Design the end fitting of a drone's arm; 1,200 a year. Datum: rotor axis crossing tube axis; x outward, z up, mm.

- Motor: seat at z = 22, four M3 screws from below on a 25 mm circle. Its leads drop at x = −9 and enter the tube.
- Tube: Ø25, ends at x = −16, lined against crushing. An M3 locating screw enters from below at x = −32. The fitting must come off for repair.
- Leg socket: block 14 × 25.9 × 24 high, base centre (13.5, 0, −22.7), top leaning 9° inward. M3 countersunk screws enter both sides, 12 and 20 above its base.
- Lamp board: 28 × 26, centred at x = −29, facing down at z = −15.5, M2 at (−22, ±9.5).
- Lamp cover: walls 31 apart, M2 each side at x = −40 and 24.5, z = −12.5.

Loads: 32 N lift, 0.75 N·m motor torque, 81 N up the leg. Outdoors.

Motor, leg and lamp all meet the tube here, and their faces must stay true to each other. One milled piece of 6061-T6 does that without a stack of brackets.

A split clamp holds the tube, so the fitting can be removed. Its 25.1 mm bore closes when two M3 screws draw together the 13 mm wide pair of ears. The slit is 2 mm, wide enough for a cutter. A 2 mm cross cut frees the ears from the motor platform, so clamping doesn't bend the motor's seat.

The platform is 4 mm thick. Below it, a 26 mm wide cavity takes the 25.9 mm leg socket between 2.5 mm walls, which are countersunk for its screws. The leg's load enters both walls.

A slot in the platform and a 21 mm throat lead the motor's wires into the tube. The outside is 31 mm wide to meet the lamp cover. The M3 thread below the tube fixes its position and angle.

CAD program (FreeCAD, mm):

```python
"""Motor mount."""

import FreeCAD as App
import Part
from FreeCAD import Vector
from math import cos, pi, radians, sin, tan

PITCH = {2: 0.4, 2.5: 0.45, 3: 0.5, 4: 0.7}
CLEAR = {2: 2.4, 2.5: 2.9, 3: 3.4, 4: 4.3}
UP, DOWN = Vector(0, 0, 1), Vector(0, 0, -1)
XY = App.Placement()
XZ = App.Placement(Vector(), App.Rotation(Vector(1, 0, 0), 90))  # normal -y
YZ = App.Placement(Vector(), App.Rotation(Vector(1, 1, 1), 120))  # normal +x


def square(x, y, centre=(0, 0)):
    return [(centre[0] + a * x, centre[1] + b * y) for b in (-1, 1) for a in (-1, 1)]


def oblong(x0, y0, x1, y1, r=0):
    return [(x0, y0, r), (x1, y0, r), (x1, y1, r), (x0, y1, r)]


LEAD_IN = 0.5
MOUNT_W, MOUNT_START, MOUNT_END, MOUNT_LOW, MOUNT_TOP = 31, -44, 29, -15.5, 22
CLAMP_BORE, TUBE_END, CLAMP_TOP, CLAMP_R, EAR_W = 25.1, -16, 15, 5.5, 13
SLIT = 2  # wide enough for its cutter
PINCH_X, PINCH_Z, KEY_X = (-38, -25), 18.3, -32
CAVITY_START, CAVITY_W, CAVITY_R, PLATFORM_T, THROAT_D = -14, 26, 4.5, 4, 21
MOTOR_BOLTS = square(12.5 * cos(pi / 4), 12.5 * sin(pi / 4))  # motor face: four M3 on a 25 mm circle
LEAD_SLOT = oblong(-13, -5.5, 4, 5.5, 3.5)
LAMP_SCREWS = ((-40, -12.5), (24.5, -12.5))
LAMP_BOARD_X = -29
LAMP_BOARD_HOLES = [(7, -9.5), (7, 9.5)]
LEG_SPLAY = 9
LEG = App.Placement(Vector(13.5, 0, -22.7), App.Rotation(Vector(0, 1, 0), -LEG_SPLAY))
SOCKET_SCREW_Z = (12, 20)
MOUNT_SIDE = [(MOUNT_START, MOUNT_LOW), (MOUNT_END, MOUNT_LOW, 2), (MOUNT_END, -3, 4), (16, MOUNT_TOP, 2), (MOUNT_START, MOUNT_TOP)]
MOUNT_CAVITY = [(MOUNT_END + 6, CAVITY_W / 2), (CAVITY_START, CAVITY_W / 2, CAVITY_R),
                (CAVITY_START, -CAVITY_W / 2, CAVITY_R), (MOUNT_END + 6, -CAVITY_W / 2)]
# each hole: at, along, d, depth, tap, through, sink
MOUNT_HOLES = [*[(Vector(x, y, MOUNT_TOP), DOWN, CLEAR[3], PLATFORM_T, False, True) for x, y in MOTOR_BOLTS],
               *[(Vector(x, EAR_W / 2, PINCH_Z), Vector(0, -1, 0), CLEAR[3], (EAR_W - SLIT) / 2, False, True) for x in PINCH_X],
               *[(Vector(x, -EAR_W / 2, PINCH_Z), Vector(0, 1, 0), 3, (EAR_W - SLIT) / 2, True, True) for x in PINCH_X],
               *[(LEG.multVec(Vector(0, s * MOUNT_W / 2, z)), Vector(0, -s, 0), CLEAR[3], (MOUNT_W - CAVITY_W) / 2, False, True, 6.8)
                 for s in (-1, 1) for z in SOCKET_SCREW_Z],
               *[(Vector(x, s * MOUNT_W / 2, z), Vector(0, -s, 0), 2, 4.2, True, x > 0) for s in (-1, 1) for x, z in LAMP_SCREWS],
               *[(Vector(LAMP_BOARD_X + x, y, MOUNT_LOW), UP, 2, 4, True) for x, y in LAMP_BOARD_HOLES],
               (Vector(KEY_X, 0, MOUNT_LOW), UP, 3, 3.5, True, True)]


def rounded(corners):
    """Each corner as (start, middle, end) of its fillet, or as (point,) if it is sharp."""
    points = [Vector(c[0], c[1], 0) for c in corners]
    out = []
    for k, corner in enumerate(corners):
        p, r = points[k], corner[2] if len(corner) > 2 else 0
        if not r:
            out.append((p,))
            continue
        a = (points[k - 1] - p).normalize()
        b = (points[(k + 1) % len(points)] - p).normalize()
        half = a.getAngle(b) / 2
        out.append((p + a * (r / tan(half)), p + (a + b).normalize() * (r / sin(half) - r), p + b * (r / tan(half))))
    return out


def outline(corners):
    """A face in XY through corners (x, y[, radius])."""
    bends = rounded(corners)
    edges = []
    for a, b in zip(bends, bends[1:] + bends[:1]):
        if len(a) == 3:
            edges.append(Part.Arc(*a).toShape())
        if (b[0] - a[-1]).Length > 1e-6:
            edges.append(Part.LineSegment(a[-1], b[0]).toShape())
    return Part.Face(Part.Wire(edges))


def prism(corners, low, high, plane=XY):
    face = outline(corners)
    face.translate(Vector(0, 0, low))
    return face.extrude(Vector(0, 0, high - low)).transformed(plane.toMatrix())


def hole_room(at, along, d, depth, tap=False, through=False, sink=0):
    core, reach = ((d - PITCH[d]) / 2, depth + 3 * PITCH[d]) if tap else (d / 2, depth)
    mouth = [(sink / 2, 0), (d / 2, (sink - d) / 2)] if sink else [(d / 2, 0)]
    floor = [(0, depth)] if through else [(core, depth), (core, reach), (0, reach + core * tan(radians(20)))]
    profile = [(0, 0), *mouth, (d / 2, depth), *floor, (0, 0)]
    face = Part.Face(Part.makePolygon([Vector(r, 0, z) for r, z in profile]))
    room = face.revolve(Vector(0, 0, 0), Vector(0, 0, 1), 360)
    return room.transformed(App.Placement(at, App.Rotation(Vector(0, 0, 1), along)).toMatrix())


def clamp_shoulder(side, r=0):
    """What is cut away beside one ear of the clamp; r rounds its inner corners."""
    near, far, top = side * EAR_W / 2, side * (MOUNT_W / 2 + 8), MOUNT_TOP + 5
    return [(near, top, r), (near, CLAMP_TOP, r), (side * MOUNT_W / 2, CLAMP_TOP, CLAMP_R), (side * MOUNT_W / 2, CLAMP_R, r), (far, CLAMP_R, r), (far, top, r)]


half, bore = MOUNT_W / 2, CLAMP_BORE / 2
mount = prism(MOUNT_SIDE, -half, half, XZ)
for s in (-1, 1):  # the clamp's shoulders leave its two ears standing
    mount = mount.cut(prism(clamp_shoulder(s), MOUNT_START, TUBE_END, YZ))
tube = outline([(MOUNT_START, 0), (MOUNT_START, bore + LEAD_IN), (MOUNT_START + LEAD_IN, bore), (TUBE_END, bore), (TUBE_END, THROAT_D / 2),
                (CAVITY_START + CAVITY_R, THROAT_D / 2), (CAVITY_START + CAVITY_R, 0)])
mount = mount.cut(tube.revolve(Vector(0, 0, 0), Vector(1, 0, 0), 360))
mount = mount.cut(prism(oblong(MOUNT_START, -SLIT / 2, TUBE_END, SLIT / 2), 0, MOUNT_TOP))
mount = mount.cut(prism(oblong(TUBE_END - SLIT, -half, TUBE_END, half), 0, MOUNT_TOP))
mount = mount.cut(prism(MOUNT_CAVITY, MOUNT_LOW, MOUNT_TOP - PLATFORM_T))
mount = mount.cut(prism(LEAD_SLOT, 0, MOUNT_TOP))
mount = mount.cut([hole_room(*hole) for hole in MOUNT_HOLES])

result = mount.removeSplitter()
Part.show(result)
```
